This is one half of the closed, greased gearbox behind a robot vacuum's wheel; the other half meets it in an upright fore-and-aft plane. From the axle in that plane: a 7 x 5 mm bronze bush ends 14 mm sideways and carries 48 N. The 34.7 mm gear's hub reaches 7.2 mm sideways; its teeth lie in the other half. The worm wheel's 2 mm pin is 13.9 mm rearward and 16.5 mm up, ending 10 mm sideways. The motor, 25 mm long and 15 mm across its flats, starts 25.5 mm rearward on an axis 4.5 mm up, with end bosses of 6 and 10 mm; its two 1 mm leads go out rearward, 16.5 mm up and 1.6 mm to each side of the plane. The bay's roof is 29 mm up, with a 2.4 mm hole 8 mm rearward and 10.8 mm sideways; its ends are 23 mm forward and 55 mm rearward. The cover, 13 mm down, is open to a radius of 21.3 mm and 9.4 mm sideways, with a round seat of radius 16.5 mm beyond. We need 200,000 a year.

Alignment and a closed space for grease settle this shape. It is moulded in ABS with 1.5 mm walls. The half is 9 mm deep, so its inner face lies at 7.5 mm and leaves the gear 0.3 mm of play.

The gear hangs lower than the cover, so this half helps to enclose it with a round nose of radius 21 mm that passes through the opening. A collar of radius 16.5 mm fills the round seat and surrounds the bush.

The bush's bore is 7.1 mm at its mouth, to guide the bush in, and 6.95 mm deeper, to grip it. The worm wheel's pin presses into a 1.97 mm seat. That pin and a 2 mm peg line up the two halves, and with them both bushes.

Two cross walls with half-round seats hold the motor by its bosses. Three posts take 2.2 mm screws from the other half. A flat-topped lug stands against the bay's roof and takes one of the two screws that hang the drive.

The model, in CadQuery:

```python
"""Gear case. The origin is on the axle, in the plane where the halves meet; x points rearward and y up, and this half lies toward -z."""

import math
import cadquery as cq

WALL = 2
DRAFT = 1
RIB_DRAFT = 0.6
GAP = 0.2
SMALL_PILOT, SMALL_BOSS = 1.7, 4.4  # for 2.2 tapping screws
PIN_PRESS = 1.97
UNDER = 17
FLOOR = UNDER + WALL
WHEEL_D = 64
AXLE_Z = WHEEL_D / 2
HUMP_R, CASE_W, CASE_WALL, CASE_TOP, CASE_REAR = 21, 18, 1.5, 29, 54
CASE_SOLE = FLOOR + GAP - AXLE_Z
COLLAR_R = 16.5
COLLAR_END = 14
CASE_SCREWS = [(-2, 23.5), (21.5, -9.5), (36, 19.5)]
CASE_PEG, CASE_PEG_D = (36, -9.5), 2  # with the worm wheel's pin it lines up the two bushes
LUG_Y, LUG_X, LUG_W, LUG_H = 8, 10.8, 5.6, 9.5  # a lug on each half is screwed to the roof of the bay
BUSH_BORE, BUSH_D, BUSH_L = 4, 7, 5
PINION_TEETH, GEAR_TEETH, WORM_WHEEL_TEETH = 12, 42, 36  # 126 to 1 at the wheel
DRIVE_MODULE = 0.8
FINE_MODULE = 0.5
WORM_PITCH_D = 6
IDLER_ANGLE = 50
IDLER_Y, IDLER_Z = (DRIVE_MODULE * (PINION_TEETH + GEAR_TEETH) / 2 * f(math.radians(IDLER_ANGLE)) for f in (math.cos, math.sin))
WORM_Z = IDLER_Z - (FINE_MODULE * WORM_WHEEL_TEETH + WORM_PITCH_D) / 2
MOTOR_Y = 25.5
MOTOR_L = 25
LEAD_Z = WORM_Z + 12


def turned(section, centres):
    """A section of radius and height, revolved about z at each centre."""
    solid = cq.Workplane("XZ").polyline(section).close().revolve(360, (0, 0, 0), (0, 1, 0)).val()
    return cq.Workplane("XY").pushPoints(centres).eachpoint(lambda loc: solid.moved(loc))


def discs(d, z0, z1, draft=0, centres=((0, 0),)):
    """Round prisms that are d across at z0 and narrow by the draft on their way to z1."""
    end = d / 2 - abs(z1 - z0) * math.tan(math.radians(draft))
    return turned([(0, z0), (d / 2, z0), (end, z1), (0, z1)], centres)


def posts(centres, z0, z1, d, draft=RIB_DRAFT):
    """Bosses from z0 that are d across at their free end z1."""
    return discs(d + 2 * abs(z1 - z0) * math.tan(math.radians(draft)), z0, z1, draft, centres)


def pilots(centres, z0, z1, d, land=9):
    """Holes from their mouth at z0 to z1: a lead-in, a straight land, and draft beyond it."""
    way, rest = math.copysign(1, z1 - z0), max(abs(z1 - z0) - land, 0)
    beyond = [(d / 2 - rest * math.tan(math.radians(DRAFT)), z1)] if rest else []
    return turned(
        [(0, z0), (d / 2 + 0.3, z0), (d / 2, z0 + 0.3 * way), (d / 2, z1 - rest * way), *beyond, (0, z1)],
        centres,
    )


def wall(x0, x1, y0, y1, z0, z1):
    """A rectangular wall that narrows by the draft from z0 to z1."""
    return (
        cq.Workplane("XY", origin=((x0 + x1) / 2, (y0 + y1) / 2, z0))
        .rect(x1 - x0, y1 - y0)
        .extrude(z1 - z0, taper=DRAFT)
    )


def case_box():
    """The plan of the case without its hump; a third number rounds that corner."""
    chord = math.sqrt(HUMP_R**2 - CASE_SOLE**2)
    corners = [(-chord + 1, CASE_SOLE, 0), (CASE_REAR - 6, CASE_SOLE, 2), (CASE_REAR, CASE_SOLE + 4.5, 2), (CASE_REAR, CASE_TOP - 6, 3),
               (24, CASE_TOP, 8), (-5, CASE_TOP, 4), (-chord, 8, 0)]
    points = [(x, y) for x, y, r in corners]
    sketch = cq.Sketch().polygon(points + points[:1])
    for x, y, r in corners:
        if r:
            sketch = sketch.vertices(cq.selectors.NearestToPointSelector((x, y, 0))).fillet(r).reset()
    return sketch


side = -1

out, inner = side * CASE_W / 2, side * (CASE_W / 2 - CASE_WALL)

skin = (
    cq.Workplane("XY")
    .placeSketch(case_box())
    .extrude(out, taper=DRAFT)
    .union(discs(2 * HUMP_R, 0, out, DRAFT))
)

# Its flat top lies against the roof of the bay
lug = (
    cq.Workplane("XY")
    .center(LUG_Y, CASE_TOP)
    .rect(LUG_W, 2 * LUG_H)
    .extrude(side * (LUG_X + SMALL_BOSS / 2), taper=DRAFT)
    .intersect(cq.Workplane("XY").box(CASE_REAR, CASE_TOP, 2 * COLLAR_END, centered=(False, False, True)))
)
lug_pilot = (
    cq.Workplane("ZX", origin=(0, CASE_TOP - LUG_H + 1, 0))
    .center(side * LUG_X, LUG_Y)
    .circle((SMALL_PILOT + 0.1) / 2)
    .extrude(LUG_H - 1)
)

outline = case_box().circle(HUMP_R).clean().wires().val()
cavity = cq.Workplane(obj=outline).toPending().offset2D(-CASE_WALL).extrude(inner, taper=DRAFT)

part = skin.union(lug).cut(cavity).cut(lug_pilot)

# collar that lies in the cover's saddle, and the seat of the bush
part = (
    part.union(discs(2 * COLLAR_R, out, side * COLLAR_END, DRAFT))
    .cut(discs(2 * (COLLAR_R - CASE_WALL), side * COLLAR_END, out, DRAFT))
    .union(posts([(0, 0)], out, side * COLLAR_END, BUSH_D + 3.6, DRAFT))
    .cut(pilots([(0, 0)], side * COLLAR_END, side * (COLLAR_END - BUSH_L), BUSH_D - 0.05))
    .cut(discs(BUSH_D + 0.1, side * COLLAR_END, side * (COLLAR_END - BUSH_L / 2), DRAFT))
    .cut(discs(BUSH_BORE + 0.6, inner, out))
)

# seat of the worm wheel's pin
part = (
    part.union(posts([(IDLER_Y, IDLER_Z)], out, side * 11.4, 5))
    .cut(pilots([(IDLER_Y, IDLER_Z)], inner, side * 10.2, PIN_PRESS))
)

# walls that hold the motor by its two bosses
front_bore = cq.Workplane("YZ", origin=(MOTOR_Y - 2, WORM_Z, 0)).circle(6.05 / 2).extrude(3)
rear_bore = cq.Workplane("YZ", origin=(MOTOR_Y + MOTOR_L - 1, WORM_Z, 0)).circle(10.05 / 2).extrude(3.2)
lead_slot = cq.Workplane("XY").center(CASE_REAR - 0.8, LEAD_Z).rect(4, 3).extrude(side * 2.8)
part = (
    part.union(wall(MOTOR_Y - 1.5, MOTOR_Y, WORM_Z - 8, WORM_Z + 7, inner, 0))
    .union(wall(MOTOR_Y + MOTOR_L, CASE_REAR - 1, WORM_Z - 8, WORM_Z + 8, inner, 0))
    .cut(front_bore)
    .cut(rear_bore)
    .cut(lead_slot)
)

part = (
    part.union(posts(CASE_SCREWS, inner, 0, SMALL_BOSS + 0.4, DRAFT))
    .union(posts([CASE_PEG], inner, 0, SMALL_BOSS, DRAFT))
    .union(discs(CASE_PEG_D, 0, 2.5, DRAFT, [CASE_PEG]))
    .cut(pilots(CASE_SCREWS, 0, inner - 0.3, SMALL_PILOT + 0.1, land=2.5))
)

result = part
```
